This housing joins a robot arm's elbow axis to its forearm's roll axis. Datum: elbow axis along y; x forward, z up.

Elbow drive: reducer on a face at y = -88 (spigot 112, twelve M6 on 127); motor on the opposite face at y = -48 (pilot 70, four M6 on 90), with a hood on two M4, 126 apart.

Roll axis: along x at y = 0, z = 200. Bearing 120 x 15 seated at x = 85 (eight M5 on 105); seal ring at x = 97 (six M4 on 142); rear cover at x = -45 (pilot 94, four M4 on 110).

Roll pinion: at x = 65.5, passing 24 above the roll axis, sloping 38° down to the left. Its 32 mm bearings sit 50 to 71 along it, clamped by an M34 x 1.5 ring; its motor plate, with a pair of spur gears under it, at 100.

Two cable holders need flats at x = -45: one at y = -18, z = 90 (two M4, 46 apart along y), one at y = 28, z = 102 (two M6, 48 apart along z).

Peak torque: elbow 610 N m, roll 100. Both gear rooms hold grease. 20 a year.

Three axes at odd angles and two grease rooms call for one casting. At 20 a year that means sand; A356 keeps the weight off the elbow.

The shape follows the axes: a disc of 74 radius for the elbow drive, a barrel of 82 radius for the roll axis, a wedge at 38° for the pinion, and a neck between. The disc leaves 10 mm outside the M6 circle, and the barrel, which its draft narrows to 80 at the front face, 9 outside the M4 circle. All outlines have 1.2° of draft along x.

One core hollows the barrel, with a wall of about 10 mm in the middle. A front pocket, 76 x 40, lightens the neck. Its back wall alone, about 126 x 46, has 44,000 mm³ and sees 610,000 / 44,000 = 14 MPa.

The elbow's reducer spigot and motor pilot are bored from one side, so they share an axis. The pinion's bore ends in an M34 x 1.5 thread, whose ring clamps its bearings. Two dowel holes in the wedge's face set the motor plate, and with it the spur gears' centres. Each grease room has two M6 ports.

The part in CadQuery (millimetres):

```python
"""Elbow housing."""

import math
import cadquery as cq

ELBOW_RISE = 200
STOCK, DRAFT = 3, 1.2  # machining stock and draft of the castings
GAUGE_D, GAUGE_DEEP = 4, 4  # each axis has a reamed hole in both its links; a gauge with two pins drops into them at zero
SUPPORT_PITCH = 48
ELBOW_R, ELBOW_Y = 74, (-88, -48)  # the disc that carries the elbow drive
BARREL_R, BARREL_X = 82, (-45, 97)
ELBOW_NECK = (-84, 44, 62)  # right side, left side, underside
WEDGE_TILT, WEDGE_END, WEDGE_V = 38, 100, (-18, 92)  # the roll pinion's gear case
ROLL_FACE_X = 100
ROLL_RING_CIRCLE = 142
SPUR_MODULE, SPUR_PINION, SPUR_WHEEL, SPUR_FACE, SPUR_LONG = 1, 24, 48, 8, 20
SPUR_CENTRES = SPUR_MODULE * (SPUR_PINION + SPUR_WHEEL) / 2
SPUR_ASIDE = 12  # of the centre distance, toward the rear
SPUR_ALONG = math.sqrt(SPUR_CENTRES**2 - SPUR_ASIDE**2)
SPUR_ROOM = 54
BEND_OFFSET = 24
RING_T = 10
RING_ROOM = 94
PINION_AXIS = 9
PINION_SEAT = 50
PINION_MOUTH = 100
LOCK_RING_D = 34
LOCK_RING_L = 14
LOCK_RING_NOSE = 5
RING_SET_SCREW = (4, 8)
ROLL_DOWEL = (5, 16)
ROLLER_D = 120
ROLLER_T = 15
ROLLER_OUTER = 105
FRONT_BEARING = (12, 32, 10)
SHIM_T = 0.5  # the roll pinion and its ring gear each have a shim, chosen at assembly for tooth contact and backlash
SHIM = (22, 31.9, SHIM_T)

# The elbow's flange servo motor, and its cycloidal reducer
MOTOR_PILOT, MOTOR_CIRCLE, MOTOR_SCREW = 70, 90, 6
REDUCER_SPIGOT, REDUCER_SPIGOT_L, REDUCER_CIRCLE, REDUCER_SCREW = 112, 22, 127, 6
PITCH = {4: 0.7, 5: 0.8, 6: 1, 34: 1.5}  # the last is a fine thread at bearings
X, Y, Z = cq.Vector(1, 0, 0), cq.Vector(0, 1, 0), cq.Vector(0, 0, 1)


def pos(x, y, z=0):
    return cq.Location((x, y, z))


def turn(axis, angle):
    return cq.Location((0, 0, 0), axis, angle)


def facing(origin, normal, x_dir=None):
    """A face at origin that looks along normal."""
    return cq.Location(cq.Plane(origin, x_dir or (Y if abs(normal.x) > 0.9 else X), normal))


def ring(face, circle, count, start=0):
    return [face * turn(Z, start + k * 360 / count) * pos(circle / 2, 0) for k in range(count)]


def spots(face, points):
    return [face * pos(*point) for point in points]


def pair(face, across):
    return spots(face, [(-across / 2, 0), (across / 2, 0)])


def cutter(kind, d, depth, top):
    r = d / 2
    wall = [(r, top), (r, -depth), (0, -depth)]
    if kind == "seat":
        wall = [(r + 0.5, top), (r, -0.5), *wall[1:]]
    if kind == "lead":
        wall = [(r + 0.5, top), (r, -0.5), (0, -0.5)]
    if kind == "pin":
        wall = [*wall[:2], (0, -depth - 0.6 * r)]
    if kind == "tap":  # the tap drill goes three pitches deeper
        core, end = (d - PITCH[d]) / 2, depth + 3 * PITCH[d]
        wall = [*wall[:2], (core, -depth), (core, -end), (0, -end - 0.36 * core)]
    return cq.Workplane("XZ").polyline([(0, top), *wall]).close().revolve(360, (0, 0, 0), (0, 1, 0)).val()


def cuts(kind, places, d, depth=0, over=0):
    """Machined features, each with its kind. The mouth is at place, whose z points out of the metal; metal may stand up to "over" above the mouth.
    Kinds: face, pocket, seat (with a lead-in), lead (a lead-in alone), ream, pin (reamed, down to the drill's point), bore (deep and fine), drill,
    sink (flat-bottomed), tap (blind), thread (tapped through), chase (a thread in a hole that is there)."""
    tool = cutter(kind, d, depth, over)
    return [(kind, tool.moved(place)) for place in (places if isinstance(places, list) else [places])]


def machine(solid, features):
    """Takes machined features out of a piece."""
    for kind in dict.fromkeys(kind for kind, _ in features):
        solid = solid.cut(*[tool for each, tool in features if each == kind]).clean()
    return solid


def grease_ports(places, depth):
    """Where grease goes in and where it comes out; a nipple replaces the plug for the service."""
    return cuts("drill", places, 4, depth, 2) + cuts("tap", places, 6, 9, 2)


def gauge_holes(*places):
    return cuts("pin", list(places), GAUGE_D, GAUGE_DEEP, 2)


def outline(points, radius=0):
    wire = cq.Wire.makePolygon([(u, v, 0) for u, v in points], close=True)
    return wire.fillet(radius, wire.Vertices()) if radius else wire


def rectangle(u, v, long, wide, radius=0):
    a, b = long / 2, wide / 2
    return outline([(u - a, v - b), (u + a, v - b), (u + a, v + b), (u - a, v + b)], radius)


def tapered(wire, reach, draft=DRAFT):
    """Stands an outline, drawn in y and z, along x; it narrows on the way."""
    inset = abs(reach) * math.tan(math.radians(draft))
    end = wire.offset2D(-inset, "intersection")[0].moved(pos(0, 0, reach))
    return cq.Solid.makeLoft([wire, end], True).moved(cq.Location(cq.Plane.named("YZ")))


def drafted(wire, up, down):
    """Draws a casting's outline both ways from its parting."""
    return cq.Workplane(obj=tapered(wire, up)).union(cq.Workplane(obj=tapered(wire, -down)))


def drive_seats(seat, face):
    """A reducer's seat, and the pilot of the motor behind it: both are bored from the reducer's side."""
    deep = REDUCER_SPIGOT_L + 1
    return (cuts("seat", seat, REDUCER_SPIGOT, deep) + cuts("tap", ring(seat, REDUCER_CIRCLE, 12, 15), REDUCER_SCREW, 2 * REDUCER_SCREW + 2)
            + cuts("seat", seat * pos(0, 0, -deep), MOTOR_PILOT, ELBOW_Y[1] - ELBOW_Y[0] - deep + 1)
            + cuts("lead", face, MOTOR_PILOT) + cuts("tap", ring(face, MOTOR_CIRCLE, 4, 45), MOTOR_SCREW, 1.9 * MOTOR_SCREW))


PAIR_BACK = PINION_SEAT + SHIM_T + 2 * FRONT_BEARING[2]


def ring_screw(centre, shaft, out):
    """Where a set screw's tip meets a lock ring's thread; centre lies on the pinion's axis at the hypoid ring, shaft looks along it to the motor."""
    return facing(cq.Vector(centre) + shaft * (PAIR_BACK + (LOCK_RING_NOSE + LOCK_RING_L) / 2) + out * (LOCK_RING_D / 2), out)


def set_screw_thread(tip, screw, wall):
    return cuts("thread", tip * pos(0, 0, wall), screw[0], wall + 0.5)


def pinion_seats(shaft, reach):
    """A pinion's bore, its lock ring's thread and the way for its head, from the motor plate's face."""
    mouth = shaft * pos(0, 0, PINION_MOUTH - reach)
    return (cuts("bore", mouth, FRONT_BEARING[1], PINION_MOUTH - PINION_SEAT)
            + cuts("chase", mouth, LOCK_RING_D, PINION_MOUTH - PAIR_BACK - LOCK_RING_NOSE / 2)
            + cuts("sink", shaft * pos(0, 0, PAIR_BACK - reach), LOCK_RING_D - PITCH[LOCK_RING_D], over=PINION_MOUTH - PAIR_BACK)
            + cuts("sink", shaft * pos(0, 0, 27 - reach), SHIM[0], over=PINION_MOUTH - 27))


def half_dowel_holes(places, dowel):
    return cuts("ream", places, dowel[0], dowel[1] / 2 + 1)


ELBOW_SEAT, ELBOW_MOTOR_FACE = facing((0, ELBOW_Y[0], 0), -Y), facing((0, ELBOW_Y[1], 0), Y, -X)
WEDGE = pos(0, 0, ELBOW_RISE) * turn(X, -WEDGE_TILT)  # y along the roll pinion, z up across it
BARREL_FRONT, BARREL_BACK = WEDGE * facing((BARREL_X[1], 0, 0), X), facing((BARREL_X[0], 0, ELBOW_RISE), -X)
ROLL_BEARING = WEDGE * facing((ROLL_FACE_X - ROLLER_T, 0, 0), X)
ROLL_PINION_X = ROLL_FACE_X - ROLLER_T - SHIM_T - RING_T - PINION_AXIS
ROLL_PLATE = WEDGE * facing((ROLL_PINION_X, WEDGE_END, BEND_OFFSET), Y, -X)  # on the wedge's end, over the shaft
ROLL_MOTOR_AT = pos(SPUR_ASIDE, SPUR_ALONG)
ROLL_PLATE_SCREWS = spots(ROLL_PLATE, [(-24, -28), (-24, 58), (51, 58), (51, -28)])
ROLL_DOWELS = spots(ROLL_PLATE, [(-20, 42), (48, -10)])  # they set the spur gears' centre distance
ROLL_SET_SCREW = WEDGE * ring_screw((ROLL_PINION_X, 0, BEND_OFFSET), Y, X)
ROLL_RING_SCREWS, ROLL_COVER_SCREWS = ring(BARREL_FRONT, ROLL_RING_CIRCLE, 6), ring(BARREL_BACK, 110, 4, 45)
ELBOW_COVER_SCREWS = pair(ELBOW_MOTOR_FACE, 126)
ELBOW_JUNCTION = facing((BARREL_X[0], -18, 90), -X)
ELBOW_SUPPORT = facing((BARREL_X[0], 28, 102), -X, Z)
ELBOW_PORTS = [ELBOW_MOTOR_FACE * turn(Z, angle) * facing((ELBOW_R, 0, -10), X) for angle in (-65, -115)]
ROLL_PORTS = [pos(55, 0, ELBOW_RISE) * turn(X, angle) * pos(0, 0, BARREL_R - 1) for angle in (0, 80)]
ELBOW_JIG_CUTS = (set_screw_thread(ROLL_SET_SCREW, RING_SET_SCREW, 14) + grease_ports(ELBOW_PORTS, ELBOW_R - MOTOR_PILOT / 2 + 2) + grease_ports(ROLL_PORTS, BARREL_R - RING_ROOM / 2 + 2)
                  + gauge_holes(facing((ELBOW_R, ELBOW_Y[0] + 10, 0), X), pos(BARREL_X[1] - 18, 0, ELBOW_RISE + BARREL_R - 1.5)))
ELBOW_CUTS = (cuts("face", ELBOW_SEAT, 2 * ELBOW_R + 6, over=7) + cuts("face", ELBOW_MOTOR_FACE, 2 * ELBOW_NECK[2] - 8, over=7)
              + drive_seats(ELBOW_SEAT, ELBOW_MOTOR_FACE)
              + cuts("sink", ELBOW_COVER_SCREWS, 16, over=7) + cuts("tap", ELBOW_COVER_SCREWS, 4, 9)
              + cuts("face", BARREL_FRONT, 2 * BARREL_R + 6, over=STOCK + 1) + cuts("seat", BARREL_FRONT, ROLLER_D, ROLLER_T - 3) + cuts("pocket", BARREL_FRONT, RING_ROOM, 72)
              + cuts("tap", ring(ROLL_BEARING, ROLLER_OUTER, 8), 5, 9) + cuts("tap", ROLL_RING_SCREWS, 4, 10)
              + cuts("face", BARREL_BACK, 2 * BARREL_R + 6, over=STOCK + 1) + cuts("pocket", BARREL_BACK, RING_ROOM + 5.2, 1.5) + cuts("pocket", BARREL_BACK, RING_ROOM, 16)
              + cuts("tap", ROLL_COVER_SCREWS, 4, 9) + cuts("face", ELBOW_SUPPORT, 76, over=STOCK + 1) + cuts("tap", pair(ELBOW_SUPPORT, SUPPORT_PITCH), 6, 13)
              + cuts("face", ELBOW_JUNCTION, 70, over=STOCK + 1) + cuts("tap", pair(ELBOW_JUNCTION, 46), 4, 9)
              + cuts("face", ROLL_PLATE * pos(20, 15), 168, over=7) + cuts("pocket", ROLL_PLATE, SPUR_ROOM, SPUR_FACE + 4) + cuts("pocket", ROLL_PLATE * ROLL_MOTOR_AT, 32, SPUR_LONG + 10)
              + pinion_seats(ROLL_PLATE, WEDGE_END) + cuts("tap", ROLL_PLATE_SCREWS, 5, 12) + half_dowel_holes(ROLL_DOWELS, ROLL_DOWEL))


def elbow_outside():
    front, back = BARREL_X[1] + STOCK, STOCK - BARREL_X[0]
    end = WEDGE_END + STOCK + 2
    barrel = drafted(cq.Wire.makeCircle(BARREL_R, cq.Vector(0, ELBOW_RISE, 0), Z), front, back)
    wedge = drafted(outline([(0, WEDGE_V[0]), (end, WEDGE_V[0]), (end, WEDGE_V[1]), (0, BARREL_R - 1)], 5), front - 4, 12)
    neck = drafted(outline([(ELBOW_NECK[0], ELBOW_NECK[2]), ELBOW_NECK[1:], (ELBOW_NECK[1], ELBOW_RISE), (6 - BARREL_R, ELBOW_RISE)], 10), 66, back - 0.5)
    slab = drafted(rectangle(sum(ELBOW_Y) / 2, 0, ELBOW_Y[1] - ELBOW_Y[0] + 2 * STOCK + 2, 3 * ELBOW_R), ELBOW_R + 5, ELBOW_R + 5)
    disc = slab.intersect(cq.Workplane("XZ").circle(ELBOW_R).extrude(100, both=True))
    # a pocket lightens the neck
    pocket = cq.Workplane(obj=tapered(rectangle(-8, 93, 76, 40, 10), -66, 2).moved(pos(67, 0))).faces("<X").edges().fillet(5)
    return barrel.union(wedge.val().moved(WEDGE)).union(neck).union(disc).cut(pocket)


def elbow_core():
    r, room = RING_ROOM / 2 - STOCK, BARREL_R - 10
    half = (
        cq.Sketch()
        .polygon([(BARREL_X[0] - 35, 0), (BARREL_X[0] - 35, r - 3), (BARREL_X[0] - STOCK, r), (BARREL_X[0] + 16, r), (BARREL_X[0] + 16, room), (30, room), (44, r),
                  (BARREL_X[1] + STOCK, r), (BARREL_X[1] + 35, r - 3), (BARREL_X[1] + 35, 0), (BARREL_X[0] - 35, 0)])
        .vertices(">Y")
        .fillet(6)
    )
    return cq.Workplane(cq.Plane((0, 0, ELBOW_RISE), X, Y)).placeSketch(half).revolve(360, (0, 0, 0), (1, 0, 0))


elbow = elbow_outside().cut(elbow_core())

result = cq.Workplane(obj=machine(elbow.val(), ELBOW_CUTS + ELBOW_JIG_CUTS))
```
